A painting robot's inner arm is an open casting. Its long side needs a cover that technicians take off to reach cables, screws and travel stops.

- The casting's rim is flat. Its outline is an arc of 222 mm radius at the shoulder and one of 166 mm at the elbow, 1,100 mm apart, joined by tangents.
- 31 M6 threads, 13 mm deep, follow a line 11 mm inside the edge: seven round the shoulder, six round the elbow, and nine along each side at 110 mm pitch.
- A rubber gasket, 2 mm thick and 16 mm wide, lies in a 1.6 mm deep recess of the rim, which leaves 3 mm of bare metal at the edge for the cover to meet.
- Inside pressure reaches 4 kPa during purging.
- Paint mist outside, wiped off by hand.
- 400 a year.

Squeezing the gasket is the main load. Pressed from 2 mm to 1.6 mm, solid rubber would push back with about 1 MPa if it could slide sideways. A dry strip eight times as wide as it is thick can't, and pushes back with about 10 MPa. 16 x 110 mm of it belongs to each screw: some 18 kN, where an M6 clamps with about 10. So the gasket must change to closed-cell sponge rubber of medium firmness, in the same size. That takes the squeeze at under 0.1 MPa, or 180 N a screw. Pressure over 0.55 m² adds less: 4 kPa makes 2.2 kN, or about 70 N a screw. The plate has to stay flat and light enough to lift off.

I use 5 mm aluminium sheet, 5052-H32. Under the pressure, taken as a strip 400 mm wide, it sees 0.004 x 400² / 8 = 80 Nmm per mm of length, which is 19 MPa. It bows by under 2 mm in the middle. The plate weighs 7.3 kg, so one person can hold it while the screws go in.

A flat plate needs no pattern or pressing tool. It is laser-cut with its 31 holes of 6.6 mm, and it leaves no ledges where paint would gather.

Its outline matches the casting's, so it covers the gasket. On solid rubber the screws can't draw it down to the metal land; on sponge it meets the land at the screws. Between them the gasket and the air lift the edge a little. Taken as a strip 35 mm wide, held at two screws and pushed with 1.6 N per mm by the sponge and 0.8 by the air, it rises by 2.4 x 110⁴ / (384 x 70,000 x 365) = 0.04 mm at most, which leaves the sponge squeezed by 0.36 mm. At the screws that bends the plate to about 17 MPa, and 5052-H32 yields at about 190. The outer edges get a 0.5 mm chamfer on both faces, because hands and cloths run along them. Then it is painted.

The part in build123d (millimetres):

```python
"""Arm cover."""

import math
from dataclasses import dataclass
from functools import cache
from build123d import *

SHOULDER_HEIGHT = 910
INNER_ARM = 1100
LEAD = 0.5
JOINT_GAP = 4
PITCH = {3: 0.5, 4: 0.7, 5: 0.8, 6: 1, 8: 1.25, 10: 1.5, 12: 1.75, 16: 2, 20: 2.5}
CLEAR = {3: 3.4, 4: 4.5, 5: 5.5, 6: 6.6, 8: 9, 10: 11, 12: 13.5, 20: 22}


def polar(r, angle):
    return r * math.cos(math.radians(angle)), r * math.sin(math.radians(angle))


def both_y(*points):
    return [*points, *((x, -y) for x, y in reversed(points) if y)]


def top(z):
    return Pos(0, 0, z)


@dataclass(eq=False)
class Holes:
    """Like holes in one face. `at` lies in the face, its z pointing out of the metal."""
    at: Location
    points: list
    d: float
    depth: float
    thread: float = 0  # tapped length; d is then the thread's size
    sink: float = 0
    flat: bool = False
    ream: bool = False

    def spots(self, lift=0):
        return [self.at * Pos(x, y, lift) for x, y in self.points]


def tapped(at, points, d, length, edge=0):
    return Holes(at, points, d, length + 3 * PITCH[d], thread=length, sink=edge and d + 2 * edge)


def zero_mark(at):
    """A drilled witness dot. Two stand in line across a joint at its zero, where the axis is mastered"""
    return Holes(at * top(1), [(0, 0)], 3, 2.5)


def side_socket(r, angle, z, turn=0):
    return Rot(0, 0, angle) * Pos(r, 0, z) * Rot(0, 90, turn)


JOINT_FACE = 211  # the turret's and the elbow's rim, from the arm's plane
CLAMP_PITCH = 40


def shifted(centre, points):
    return [(centre[0] + x, centre[1] + y) for x, y in points]


SHOULDER_MARK = Pos(141, 193, 1096)
ARM_R = (222, 166)  # outline at the shoulder and at the elbow
ARM_RIM = 393
ARM_COVER = 5
HUB_FACE = JOINT_FACE + JOINT_GAP
HUB_INSET = 3
CLAMP_BOSS = 325
CLAMP_X = (450, 650)
ARM_SCREW_INSET = 11


def arm_screws():
    big, small = (r - ARM_SCREW_INSET for r in ARM_R)
    side = [(INNER_ARM * k / 10, big + (small - big) * k / 10) for k in range(1, 10)]
    return ([polar(big, 270 - 30 * k) for k in range(7)] + side + shifted((INNER_ARM, 0), [polar(small, 90 - 36 * k) for k in range(6)])
            + [(x, -y) for x, y in reversed(side)])


SHOULDER_ZERO = math.degrees(math.atan2(SHOULDER_MARK.position.X, SHOULDER_MARK.position.Z - SHOULDER_HEIGHT))
ARM_EARTH = Pos(570, 60, 280)
ARM_HOLES = {"cover": tapped(top(ARM_RIM), arm_screws(), 6, 13), "earth": tapped(ARM_EARTH, [(0, 0)], 4, 8),
             "clamps": tapped(top(CLAMP_BOSS), both_y(*((x, CLAMP_PITCH / 2) for x in CLAMP_X)), 6, 13),
             "mark": zero_mark(side_socket(ARM_R[0] - 2 * HUB_INSET, SHOULDER_ZERO, HUB_FACE + 6)),
             "elbow mark": zero_mark(Pos(INNER_ARM, 0) * side_socket(ARM_R[1] + 1.5, 90, HUB_FACE + 6))}


def outline(points, radius=0):
    with BuildSketch() as sketch:
        with BuildLine():
            Polyline(*points, close=True)
        make_face()
        if radius:
            fillet(sketch.vertices(), radius)
    return sketch.sketch


def discs(r, points=((0, 0),)):
    with BuildSketch() as sketch:
        with Locations(*points):
            Circle(r)
    return sketch.sketch


def pad(sketch, at, height, taper=0, mode=Mode.ADD):
    """Extrudes a sketch from a frame, along that frame's z."""
    with BuildPart(mode=Mode.PRIVATE) as tool:
        extrude(sketch, height, dir=(0, 0, 1), taper=taper)
    add(at * tool.part, mode=mode)


def spin(profile, at=Location(), mode=Mode.ADD):
    """Revolves (radius, z) points about a frame's z."""
    with BuildPart(mode=Mode.PRIVATE) as tool:
        revolve(Plane.XZ * outline(profile), Axis.Z)
    add(at * tool.part, mode=mode)


def drill(*tables):
    cuts = []
    for holes in tables:
        r = (holes.d - PITCH[holes.d] if holes.thread else holes.d) / 2
        mouth = [(holes.sink / 2, 0), (holes.d / 2, (holes.d - holes.sink) / 2)] if holes.sink else [(holes.d / 2, 0)]
        thread = [(holes.d / 2, -holes.thread), (r, -holes.thread)] if holes.thread else []
        with BuildPart(mode=Mode.PRIVATE) as tool:
            spin([(0, 0), *mouth, *thread, (r, -holes.depth), (0, -holes.depth - (0 if holes.flat else 0.6 * r))])
        cuts += [at * tool.part for at in holes.spots()]
    if cuts:
        add(cuts, mode=Mode.SUBTRACT)


def arm_outline(inset):
    big, small = (r - inset for r in ARM_R)
    angle = math.degrees(math.acos((big - small) / INNER_ARM))
    (ax, ay), (bx, by) = polar(big, angle), polar(small, angle)
    with BuildSketch() as sketch:
        with BuildLine():
            ThreePointArc((ax, ay), (-big, 0), (ax, -ay))
            Line((ax, -ay), (INNER_ARM + bx, -by))
            ThreePointArc((INNER_ARM + bx, -by), (INNER_ARM + small, 0), (INNER_ARM + bx, by))
            Line((INNER_ARM + bx, by), (ax, ay))
        make_face()
    return sketch.sketch


def plate(shape, thickness, *openings, holes=()):
    with BuildPart() as piece:
        pad(shape, Location(), thickness)
        for opening in openings:
            pad(opening, Location(), thickness, mode=Mode.SUBTRACT)
        drill(*holes)
    return piece.part


def screw_holes(table):
    return discs(CLEAR[table.d] / 2, table.points)


@cache
def make_arm_cover(machined=True):
    with BuildPart() as cover:
        add(plate(arm_outline(0), ARM_COVER, screw_holes(ARM_HOLES["cover"])))
        if machined:
            chamfer([edge for face in cover.faces().filter_by(Plane.XY) for edge in face.outer_wire().edges()], LEAD)
    return cover.part


result = make_arm_cover()
```
